- Wanted: the last pinion on a vertical drive shaft. It turns a wheel axle in a swivelling turret at 2 : 1, and keeps the turret from dropping off when the robot is picked up.
- Heights count from the axle's axis, distances from the shaft's.
- Shaft: 2.0 mm steel, knurled at its lower end, which lies at 4.2 mm.
- Turret: its neck, 5 mm across with a 2.15 mm bore, ends at 7.85 mm above the pinion. Turret and wheels weigh about 13 g.
- Axle crown: PA6, 24 face teeth, module 0.5, 20°, at heights of 5.75 to 7.3 mm; its disc lies 3.7 mm from the shaft axis. Its 5 mm hub passes below, up to 2.5 mm.
- Torque 9.6 N mm when the tyres slip, at about 420 rpm.
- 200,000 pieces a year.

Half of 24 gives 12 teeth. With a profile shift of 0.3 they get strong roots, and their tips, at 3.6 mm radius, still pass the crown's disc. Slipping tyres load a tooth with 9.6 / 3 = 3.2 N, little for moulded acetal, which also pairs well with the PA6 crown.

The pinion stands from 3.4 to 7.6 mm. It covers the crown's teeth and clears the hub below by 0.9 mm. Its top face stays 0.25 mm under the turret's neck: free while driving, and a ledge for the turret to hang on when lifted.

That gap depends on how far the pinion is pressed on. So the bore is blind, with a 0.8 mm floor that meets the shaft's end and sets the height without a gauge. At 1.94 mm it grips the knurl over about 3 mm.

The part in build123d (millimetres):

```python
"""Turret pinion. The turret hangs on it when the robot is lifted. Heights here count from the floor, 11 mm below the axle's axis."""

from math import acos, cos, degrees, pi, radians, sin, tan
from build123d import *

def polar(r, angle, about=(0, 0)):
    return about[0] + r * cos(radians(angle)), about[1] + r * sin(radians(angle))


R = 125
DRAFT = 1
MODULE, SHIFT, BACKLASH = 0.5, 0.3, 0.1
Z_PINION = 12
TIGHT_BORE = 1.94
BORE_END = 0.8
END_PLAY = 0.25
NECK_LOW = 18.85
PINION_LOW = 14.4


def prism(outline, z0, z1, draft=DRAFT, blend=0.0):
    """blend rounds the edges at z1."""
    face = outline.face()
    face = face if face.normal_at().Z > 0 else -face
    rise = (0, 0, abs(z1 - z0))
    solid = Solid.extrude_taper(face, rise, draft) if draft else Solid.extrude(face, rise)
    solid = solid.fillet(blend, solid.faces().sort_by(Axis.Z)[-1].edges()) if blend else solid
    return (solid if z1 > z0 else solid.mirror(Plane.XY)).moved(Pos(0, 0, z0))


def inside_corners(shape):
    """The edges at which two faces meet in a sharp inside corner."""
    sides = {}
    for face in shape.faces():
        for edge in face.edges():
            sides.setdefault(edge, []).append(face)
    corners = ShapeList()
    for edge, both in sides.items():
        if len(both) == 2:
            first, second = (face.normal_at(edge @ 0.5) for face in both)
            if first.cross(second).dot(edge % 0.5) < -0.3:
                corners.append(edge)
    return corners


def rooted(body, z, radius):
    """The body with a fillet round its foot, where it stands on a face at z or hangs from it."""
    ground = Solid.make_box(4 * R, 4 * R, 1, Plane((-2 * R, -2 * R, z - (body.center().Z > z))))
    whole = ground.fuse(body)
    return whole.fillet(radius, inside_corners(whole).filter_by_position(Axis.Z, z - 0.01, z + 0.01)).cut(ground)


def pad(outline, z0, z1, draft=DRAFT, at=((0, 0),), mode=Mode.ADD, blend=0.0, root=0.0):
    body = prism(outline, z0, z1, draft, blend)
    body = rooted(body, z0, root) if root else body
    with Locations(*at):
        add(body, mode=mode)


def revolved(profile):
    """A solid about z from (radius, z) corners; a third number rounds its corner."""
    with BuildPart() as round_body:
        with BuildSketch(Plane.XZ) as section:
            Polygon(*[corner[:2] for corner in profile], align=None)
            for r, z, blend in (corner for corner in profile if any(corner[2:])):
                fillet(section.vertices().sort_by_distance((r, z))[0], blend)
        revolve()
    return round_body.part


def turn(profile, at=((0, 0),), mode=Mode.ADD, root=0.0):
    """root rounds its foot, at the level of the first corner."""
    body = revolved(profile)
    body = rooted(body, profile[0][1], root) if root else body
    with Locations(*at):
        add(body, mode=mode)


def bore(d, z0, z1, at=((0, 0),), draft=0, lead=0.0, blend=0.0):
    """A hole from its mouth at z0, with a lead-in chamfer."""
    mouth = [(d / 2 + lead, z0), (d / 2, z0 + (lead if z1 > z0 else -lead))] if lead else [(d / 2, z0)]
    turn([(0, z0), *mouth, (d / 2 - abs(z1 - z0) * tan(radians(draft)), z1, blend), (0, z1)], at, Mode.SUBTRACT)


def involute(angle):
    return tan(angle) - angle


PRESSURE = radians(20)


def half_tooth(teeth, shift, r):
    """Half the angle that a tooth fills at radius r."""
    base = MODULE * teeth / 2 * cos(PRESSURE)
    thick = MODULE * (pi / 2 + 2 * shift * tan(PRESSURE)) - BACKLASH / 2
    return thick / (MODULE * teeth) + involute(PRESSURE) - involute(acos(min(base / r, 1)))


def spur(teeth, shift=0.0):
    """The outline of an involute gear with a tooth on +x."""
    pitch = MODULE * teeth / 2
    root, tip = pitch - MODULE * (1.25 - shift), pitch + MODULE * (1 + shift - 0.1 * (shift > 0))
    start = max(root, pitch * cos(PRESSURE))
    with BuildSketch() as outline:
        with BuildLine():
            for k in range(teeth):
                flank = lambda r, side, n=k: polar(r, 360 * n / teeth + side * degrees(half_tooth(teeth, shift, r)))
                for side in (-1, 1):
                    ThreePointArc(flank(start, side), flank(0.6 * start + 0.4 * tip, side), flank(tip, side))
                    if start > root:
                        Line(flank(root, side), flank(start, side))
                Line(flank(tip, -1), flank(tip, 1))
                Line(flank(root, 1), flank(root, -1, k + 1))
        make_face()
    return outline.sketch


top = NECK_LOW - END_PLAY
with BuildPart() as pinion:
    pad(spur(Z_PINION, SHIFT), PINION_LOW, top, 0)
    bore(TIGHT_BORE, top, PINION_LOW + BORE_END, lead=0.3)

result = pinion.part
```
